A spraying drone's 3 mm deck carries a lift-out tank beside two round side tubes, and this part props the deck on a tube so that it doesn't sag under the tank's edge. The tube is 30 mm outside, its axis lies 25 mm below the deck's underside, and the deck has a 3.4 mm hole 6 mm outboard of that axis for an M3 x 8 screw; the next prop stands only 10 mm along the tube, and the tank's wall comes within 22.5 mm of the axis. Allow 180 N downward on each, which is twice its share of an 18 kg tank in a 3 g bounce, in wet and chemical spray, and plan for 800 a year.

The prop has to fill the space between a round tube and a flat plate, so one flat profile does it: a ring with a square head. I cut it by laser from 6 mm aluminium 6061-T6, which leaves 4 mm to the next prop.

The bore is 30.2 mm, which gives 0.1 mm all round for adhesive on the tube. The ring is 38 mm outside, so it stays 3.5 mm clear of the tank. The head is 24 mm wide and ends flat, 25 mm above the axis, against the deck. At 180 N the tube's seat bears only 180 / (30 × 6) = 1 MPa.

The M3 thread goes into the top edge, 6 mm off centre to meet the deck's hole. There the metal over the bore is 11 mm deep, so an 8 mm drilling leaves over 2.5 mm. The screw reaches 5 mm past the deck, inside the 6.5 mm of full thread.

CAD program (CadQuery, mm):

```python
"""Beam saddle. A ring bonded on the side beam that props the deck under the tank's shoulder.
The origin is on the beam's axis: Z runs along the beam, +Y up to the deck and +X outboard."""

import cadquery as cq

PITCH = {3: 0.5, 4: 0.7, 5: 0.8, 6: 1.0}
BAY_H = 50
BEAM_D = 30
SADDLE_T = 6
SADDLE_D = 38
SADDLE_SCREW = 6
SADDLE_TAP = 6.5


def tapped(at, size, depth):
    """A blind thread, drilled three pitches deeper."""
    face = cq.Workplane("XZ", origin=at)
    thread = face.circle(size / 2).extrude(depth)
    drill = face.circle((size - PITCH[size]) / 2).extrude(depth + 3 * PITCH[size])
    return thread.union(drill)


def saddle_blank():
    pad = cq.Workplane("XY").center(0, BAY_H / 4).rect(24, BAY_H / 2).extrude(SADDLE_T)
    return (
        cq.Workplane("XY")
        .circle(SADDLE_D / 2)
        .extrude(SADDLE_T)
        .union(pad)
        .edges("|Z")
        .filter(lambda e: e.Center().y > 5)
        .fillet(2)
        .cut(cq.Workplane("XY").circle(BEAM_D / 2 + 0.1).extrude(SADDLE_T))
    )


result = saddle_blank().cut(tapped((SADDLE_SCREW, BAY_H / 2, SADDLE_T / 2), 3, SADDLE_TAP))
```
